- Sheet for the core that carries a servo rotor's magnets, at up to 9,000 rpm.
- The core is two packs of 44 sheets, each 22 long, in line on one shaft.
- Shaft seat: 12.97 diameter, with a key 3 wide that stands up to 7.7 from the axis and takes 2.7 N m.
- Each pack carries six magnets with flat undersides 10 wide. They are 2.5 thick at the middle, where their crowns must lie 11.4 from the axis.
- For even torque, the two rows of magnets stand 3° apart round the shaft. Both packs are to use the same sheet.
- The packs must slide on by hand.
- 1,760,000 sheets are needed each year.

Flat magnets want flat seats, so the sheet is a hexagon, 17.8 mm across flats. That puts the crowns at 8.9 + 2.5 = 11.4 mm. With its corners rounded, each side keeps 9.9 mm of flat, almost the magnet's full 10 mm.

The bore is 13 mm, 0.03 mm over the shaft, which lets the packs slide on and leaves a film for the adhesive. A notch 3.03 mm wide fits over the key. It points almost at a corner of the hexagon, where the steel is deepest, and leaves 1.3 mm at the narrowest.

"Almost" is the trick for the two rows: the hexagon is turned by 1.5° against the notch. Turn the second pack over on the same key, and its magnets stand 3° from the first row's.

The sheets are 0.5 mm M400-50A with bonding varnish, baked into packs. A compound die cuts bore and hexagon in one stroke, so they run true.

The model, in CadQuery:

```python
"""Rotor lamination."""

import math

import cadquery as cq

SHEET = 0.5
PUNCH_R = 0.3
POLES = 6
SKEW = 3  # degrees between the rows: a corner between two poles stands half of it off the key's notch, and the second pack is turned over
ROTOR_FLATS = 17.8
ROTOR_BORE = 13
CORE_NOTCH_W = 3.03
CORE_NOTCH_TO = 7.9

flat = (
    cq.Workplane("XY")
    .polygon(POLES, ROTOR_FLATS / math.cos(math.pi / POLES))
    .extrude(SHEET)
    .edges("|Z")
    .fillet(PUNCH_R)
    .rotate((0, 0, 0), (0, 0, 1), 180 / POLES + SKEW / 2)
)

bore = (
    cq.Workplane("XY")
    .circle(ROTOR_BORE / 2)
    .extrude(SHEET)
    .moveTo(0, -CORE_NOTCH_TO / 2)
    .rect(CORE_NOTCH_W, CORE_NOTCH_TO)
    .extrude(SHEET)
    .edges("|Z")
    .filter(lambda e: abs(e.Center().x) < CORE_NOTCH_W)
    .fillet(PUNCH_R)
)

result = flat.cut(bore)
```
